Design the piston of a small air stroke that lowers a suction tool. A hollow steel rod runs through the piston's middle and can slide and turn in it.

- Cylinder: 12 mm bore, hard anodised aluminium. Stroke 20 mm at up to 700 mm/s.
- Rod: round, 4.96 mm, guided by its own bearings.
- Above: air at 0.5 MPa, and a clip on the rod, 7 mm across, that the piston lifts.
- Below: two springs push on the piston, one 6.9 mm and one 10 mm outside. At the bottom it lands on a soft ring with a 10.4 mm bore.
- Space along the rod: 10 mm.
- The rod must move freely in the piston, because only the inner spring may load the part being placed.
- Clean, dry air. 2,400 a year.

Two fits decide this part: one to the cylinder, which must seal, and one to the rod, which must not drag.

The rod gets no rubber seal. A reamed 5 mm bore leaves 0.04 mm of play over 10 mm, two diameters long, which guides the piston and lets little air past. Brass runs well on the steel rod and turns and reams cleanly.

The outside is 11.9 mm. Its gap of 0.05 mm a side is larger than the 0.02 mm at the rod, so the rod centres the piston and the seal does the touching. An O-ring of 10 x 1 sits in a groove 1.4 mm wide with a 10.25 mm root. That leaves 0.875 mm for a 1 mm cord, a squeeze of an eighth.

The lower face is flat out to the rim: both springs bear inside 10 mm, and the rim lands on the soft ring. Air pushes with 0.5 x π/4 x (12² - 5²) = 47 N, little for a wall of 2.6 mm under the groove.

The part in CadQuery (millimetres):

```python
"""Piston."""

import cadquery as cq

ROD_D = 5
BORE = 12
PISTON_Z = (121, 131)
PISTON_GROOVE = (10.25, (6.3, 7.7))

length, skirt, (root, (low, high)) = PISTON_Z[1] - PISTON_Z[0], BORE - 0.1, PISTON_GROOVE

result = (
    cq.Workplane("XZ")
    .moveTo(ROD_D / 2, 0)
    .lineTo(skirt / 2, 0)
    .lineTo(skirt / 2, low)
    .lineTo(root / 2, low)
    .lineTo(root / 2, high)
    .lineTo(skirt / 2, high)
    .lineTo(skirt / 2, length - 0.3)
    .lineTo((skirt - 0.6) / 2, length)
    .lineTo(ROD_D / 2, length)
    .close()
    .revolve(360, (0, 0, 0), (0, 1, 0))
)
```
